A one-piece bearing ring, 90 mm outside and 71 mm in the bore, is filled with rollers through a 6 mm H7 radial hole. Your part closes that hole and completes the raceway across it.

Radii count from the bearing's axis, and the hole is centred on the roller plane. The rollers are 4 mm across, crossed, on a 70 mm circle, in a 90° V raceway. The worst presses with 376 N at 45°, so 266 N pushes the part outward. A 2.5 mm dowel pin, parallel to the bearing's axis at 42 mm radius, holds it. A 4.2 × 1 mm O-ring must keep the grease in. The ring slides into a 90 mm housing, so nothing may stand out. Dealers must be able to draw the part out again once the pin is gone. 5,000 per year.

Rollers cross this part, so it is made of 100Cr6 and hardened like any raceway. It is turned, grooved and cross-drilled, and its V is roughed. After hardening, the shank is ground to 5.99 mm, and the V is finished with the plug pinned in the ring, which leaves no step.

From outside to inside it holds a thread, the pin hole, the O-ring groove and the V. The outer end sits 0.15 mm below the ring's surface. An M2 thread there takes a screw to set the plug and draw it. The pin works in double shear: 266 N over 9.8 mm² is 27 MPa.

The groove lies at 39.4 mm radius, between pin hole and raceway, with about 0.7 mm of steel on either side. Its 4.4 mm floor squeezes the 1 mm cord by 20%.

The part in CadQuery (millimetres):

```python
"""Loading plug. Along x, as it lies in the ring, with the bearing's axis on z and the roller plane at z = 8. It is pinned in before the raceway is ground, which so runs on across its inner end without a step"""

import math
import cadquery as cq

LENGTH = 19
OUTER_D = 90  # pilot, h7
EDGE = 0.3  # edge break and lead-in
BOLT_CIRCLE = 84
ROLLER_D = 4
ROLLER_CIRCLE, ROLLER_Z = 70, 8
VEE = ROLLER_D / math.sqrt(2)  # from a roller's centre to the root of a raceway
RELIEF_W, RELIEF_DEPTH = 0.9, 0.2  # grinding relief at the root
PLUG_D = 6
PLUG_PLAY = 0.01
PLUG_SUNK = 0.15
PULLER_D = 2
PLUG_RING_AT = 39.4
PLUG_GROOVE_D = 4.4
PLUG_GROOVE_W = 1.3
PIN_D = 2.5
OUTER_BORE_D = 71
INNER_D = 69  # outside of the bearing's inner ring; here it only makes the blank long enough for the V to be cut


def raceway(shoulder_d, way):
    """A 90 degree V with its relief, from back to front. way: 1 in the outer ring, -1 in the inner."""
    root = ROLLER_CIRCLE / 2 + way * VEE
    half = [(shoulder_d / 2, abs(root - shoulder_d / 2)), (root - way * RELIEF_W / 2, RELIEF_W / 2), (root + way * RELIEF_DEPTH, RELIEF_W / 2)]
    return [(r, ROLLER_Z - h) for r, h in half] + [(r, ROLLER_Z + h) for r, h in half[::-1]]


plug = (
    cq.Workplane("YZ", origin=(OUTER_D / 2 - PLUG_SUNK, 0, ROLLER_Z))
    .circle((PLUG_D - PLUG_PLAY) / 2)
    .extrude(-(OUTER_D - INNER_D) / 2)
    .faces(">X")
    .edges()
    .chamfer(EDGE)
)

track = [(OUTER_BORE_D / 2, 0), *raceway(OUTER_BORE_D, 1), (OUTER_BORE_D / 2, LENGTH)]
bore = (
    cq.Workplane("XZ")
    .polyline([(0, 0), *track, (0, LENGTH)])
    .close()
    .revolve(360, (0, 0, 0), (0, 1, 0))
)

groove = (
    cq.Workplane("YZ", origin=(PLUG_RING_AT, 0, ROLLER_Z))
    .circle(PLUG_D)
    .circle(PLUG_GROOVE_D / 2)
    .extrude(PLUG_GROOVE_W / 2, both=True)
)

pin_hole = (
    cq.Workplane("XY", origin=(BOLT_CIRCLE / 2, 0, ROLLER_Z))
    .circle(PIN_D / 2)
    .extrude(PLUG_D, both=True)
)

puller_hole = (
    cq.Workplane("YZ", origin=(BOLT_CIRCLE / 2, 0, ROLLER_Z))
    .circle(PULLER_D / 2)
    .extrude((OUTER_D - BOLT_CIRCLE) / 2)
)

result = plug.cut(bore).cut(groove).cut(pin_hole).cut(puller_hole)
```
